A motor housing stands on pegs in a steel plate of a tracked vehicle. This piece sits behind the plate, ties two of the pegs together and stops the housing pulling out.

- The two pegs are 9 mm square, 30 mm apart, and end 0.6 mm proud of the plate. Each has an M4 thread in its end.
- Their holes in the plate are 9.4 mm square. At some places they are 15.4 mm long, across the line joining the pegs, and the housing slides 3 mm each way there.
- The housing must stay free to rock a little, so the piece may not clamp the plate.
- Pull on the piece: up to 1 kN, when the vehicle turns on the spot.
- Another part slides past 4.5 mm from the plate's face, so nothing may reach that far, screw heads included.
- Damp surroundings; 6,000 a year.

The room behind the plate is 4.5 mm, and the pegs use 0.6 mm of it. Flat sheet with sunk screw heads is the simplest thing that fits, so I laser-cut it from 3 mm S235 and zinc-plate it.

The countersink settles the thickness. An M4 head of 9 mm over a 4.5 mm hole goes 2.2 mm deep, and 3 mm leaves about 0.8 mm of straight hole under it. The outer face then lies 3.6 mm from the plate, which leaves 0.9 mm for the part that slides past.

It is 42 mm long, so it overlaps the outer edges of both holes by 1.3 mm wherever the housing slides. Its 12 mm width leaves 1.5 mm of metal beside each screw head.

It bears on the peg ends, 0.6 mm clear of the plate, and so leaves the housing free to rock. Each M4 screw carries 0.5 kN.

CAD program (build123d, mm):

```python
"""Keeper. Z = 0 is the face that lies on the peg ends, 0.6 mm from the plate; Z runs away from the plate."""

from build123d import *

SIDES = (1, -1)  # the two screw holes, either side of the middle
PEG_AT = (31, 15)
KEEPER_W, KEEPER_L, KEEPER_T = 12, 42, 3
CLEAR = {3: 3.4, 4: 4.5, 5: 5.5, 6: 6.6, 8: 9}  # ISO 273 clearance holes
SINK = 2.24  # ISO 10642 countersink, times the screw
KEEPER_HOLES = [(0, s * PEG_AT[1]) for s in SIDES]

with BuildPart() as keeper:
    with BuildSketch():
        RectangleRounded(KEEPER_W, KEEPER_L, 3)
    extrude(amount=KEEPER_T)
    with Locations(*[(x, y, KEEPER_T) for x, y in KEEPER_HOLES]):
        CounterSinkHole(CLEAR[4] / 2, SINK * 4 / 2, counter_sink_angle=90)

result = keeper.part
```
